This housing closes one end of a belt-driven axis and carries the idler pulley. Quantity: 300 a year, used in dry, dusty shops.

x counts outward from the profile's end, y from its middle (positive to the right, looking outward), z up from its underside.
- Profile: 80 wide, 48 high, with M5 threads at y −34.5, 6 and 34.5, z 5.5.
- Pulley axis along y at x 33, z 33. The 20 mm belt is centred on y −15 and measures 30.2 across on the pulley. Both runs leave toward the profile.
- Two 6002 bearings (15 × 32 × 9), inner faces 11.5 either side of the belt's middle. Pulley and bearings must come out sideways in one piece.
- Covers: a round one, 47 × 2.5, on each flank; on top one 26 wide and 63 long, with pegs at x 37 and 45, y −15.
- Loads: up to 520 N in each belt run; a rubber stop hits the inner face with 400 N at y 0 to 32, above z 52.

At 300 a year a casting die doesn't pay, so the housing is milled from 6061, 65 long and up to 64 high.

One 32 mm bore holds both bearings, so they're in line from a single cut. It's entered from the +y flank through a 45 mm mouth. The far bearing rests on a shoulder with a 28 mm opening, and a circlip groove beside the near one keeps the set in. The same bore gives the belt 0.9 mm of room round the pulley. A pocket 23 wide opens it toward the profile and upward for both runs.

The belt pulls inward with up to 1,040 N at z 33, well inside the joint face. The stop pushes outward, 400 N × 58 mm = 23 N m about the lower edge, which the three M5 screws bear by preload. The inner face stays solid beside the pocket, where the rubber stop lands. Each flank also has four M5 threads, and the outer end two more.

The part in CadQuery (millimetres):

```python
"""Far idler housing. It's built with x outward as in the brief, then mirrored: on the finished solid outward is -x, while y and z stay the same."""

import math
import cadquery as cq

PITCH = 0.8  # M5
CLEARANCE = 5.5
COUNTERBORE = 9.2
TAP_RUN_OUT = 3  # pitches of drilled hole under a blind thread
LEAD_IN = 0.5
PULLEY_HEIGHT, PULLEY_FROM_END = 33, 32
END_SCREW_HEIGHT = 5.5
END_SCREW_GRIP = 48
HOUSING_NOSE = 22
ROUND_CAP_D, ROUND_CAP_DEPTH, ROUND_CAP_BORE = 47, 2.5, 45
PEG_HOLE, PEG_DEPTH = 4.5, 4.5
BEARING_D, BEARING_WIDTH = 32, 9  # 6002
GROOVE, GROOVE_WIDTH = 33.7, 1.3  # groove DIN 472
X_NOSE_CAP = 63
X_FOOT_THREADS, X_FOOT_PINS = (19, 13.5), (29.5, 15)  # in the end faces

length, width, side, crown = 65, 80, 58, 64
ports = (-34.5, 6, 34.5)
belt_at = -15
pocket, pocket_low, pocket_r = 23, 14.5, 4.2
shoulder = 28
flange, flange_screw, flange_deep = (23.5, 18), 5, 8
cap_width, cap_seat = 26, 55
pegs = ((37, 0), (45, 0))

w, centre = width / 2, length - PULLEY_FROM_END
stack = pocket / 2 + BEARING_WIDTH
tap_drill = round(flange_screw - PITCH, 1)
run_out = TAP_RUN_OUT * PITCH

housing = (
    cq.Workplane("YZ")
    .moveTo(-w, side)
    .lineTo(-w, 0)
    .lineTo(w, 0)
    .lineTo(w, side)
    .threePointArc((0, crown), (-w, side))
    .close()
    .extrude(length)
    .edges("|X")
    .fillet(1.5)
)
nose_slope = (
    cq.Workplane("XZ")
    .polyline([(length - HOUSING_NOSE, crown + 0.2), (length, side + 0.5), (length, crown + 0.2)])
    .close()
    .extrude(w, both=True)
)
housing = housing.cut(nose_slope)

# the stepped bore, as (radius, y)
bearing_top = belt_at + stack + 5
groove_low = belt_at + stack
bore = (
    cq.Workplane("XY", origin=(centre, 0, PULLEY_HEIGHT))
    .polyline([
        (0, w),
        (ROUND_CAP_D / 2, w),
        (ROUND_CAP_D / 2, w - ROUND_CAP_DEPTH),
        (ROUND_CAP_BORE / 2, w - ROUND_CAP_DEPTH),
        (ROUND_CAP_BORE / 2, bearing_top),
        (BEARING_D / 2 + LEAD_IN, bearing_top),
        (BEARING_D / 2, bearing_top - LEAD_IN),  # H7
        (BEARING_D / 2, groove_low + GROOVE_WIDTH),
        (GROOVE / 2, groove_low + GROOVE_WIDTH),  # circlip groove
        (GROOVE / 2, groove_low),
        (BEARING_D / 2, groove_low),
        (BEARING_D / 2, belt_at - stack),
        (shoulder / 2, belt_at - stack),
        (shoulder / 2, -w + ROUND_CAP_DEPTH),
        (ROUND_CAP_D / 2, -w + ROUND_CAP_DEPTH),
        (ROUND_CAP_D / 2, -w),
        (0, -w),
    ])
    .close()
    .revolve(360, (0, 0, 0), (0, 1, 0))
)
housing = housing.cut(bore)

# flange threads in both sides
housing = (
    housing
    .copyWorkplane(cq.Workplane("XZ", origin=(centre, -w, PULLEY_HEIGHT)))
    .rarray(2 * flange[0], 2 * flange[1], 2, 2)
    .cboreHole(tap_drill, flange_screw, flange_deep, flange_deep + run_out)
    .copyWorkplane(cq.Workplane("ZX", origin=(centre, w, PULLEY_HEIGHT)))
    .rarray(2 * flange[1], 2 * flange[0], 2, 2)
    .cboreHole(tap_drill, flange_screw, flange_deep, flange_deep + run_out)
)

# belt pocket, open at the top
belt_pocket = (
    cq.Workplane("XY")
    .box(centre, pocket, crown, centered=(False, True, False))
    .edges("|X and <Z")
    .fillet(pocket_r)
    .translate((0, belt_at, pocket_low))
)
housing = housing.cut(belt_pocket)

# seat of the top cover, running out in a nose
half = cap_width / 2
taper = 0.55 * cap_width
knee = X_NOSE_CAP - taper
tip = half - taper * math.tan(math.radians(20))
seat = (
    cq.Workplane("XY", origin=(0, belt_at, cap_seat))
    .polyline([(-2, -half), (knee, -half), (X_NOSE_CAP, -tip), (X_NOSE_CAP, tip), (knee, half), (-2, half)])
    .close()
    .extrude(crown + 1 - cap_seat)
)
seat = seat.edges("|Z").edges(">>X[1]").fillet(1.6 * cap_width)
seat = seat.edges("|Z").edges(">X").fillet(0.36 * cap_width)
housing = (
    housing.cut(seat)
    .copyWorkplane(cq.Workplane("XY", origin=(0, belt_at, cap_seat)))
    .pushPoints(pegs)
    .hole(PEG_HOLE, PEG_DEPTH)
)

# end face: through screws, foot threads and foot pins
housing = (
    housing
    .copyWorkplane(cq.Workplane("YZ", origin=(length, 0, 0)))
    .pushPoints([(y, END_SCREW_HEIGHT) for y in ports])
    .cboreHole(CLEARANCE, COUNTERBORE, length - END_SCREW_GRIP)
    .copyWorkplane(cq.Workplane("YZ", origin=(length, 0, 0)))
    .pushPoints([(s * X_FOOT_THREADS[0], X_FOOT_THREADS[1]) for s in (-1, 1)])
    .cboreHole(tap_drill, 5, 8, 8 + run_out)
    .copyWorkplane(cq.Workplane("YZ", origin=(length, 0, 0)))
    .pushPoints([(s * X_FOOT_PINS[0], X_FOOT_PINS[1]) for s in (-1, 1)])
    .hole(3.5, 3.5)
)

result = housing.mirror("YZ")
```
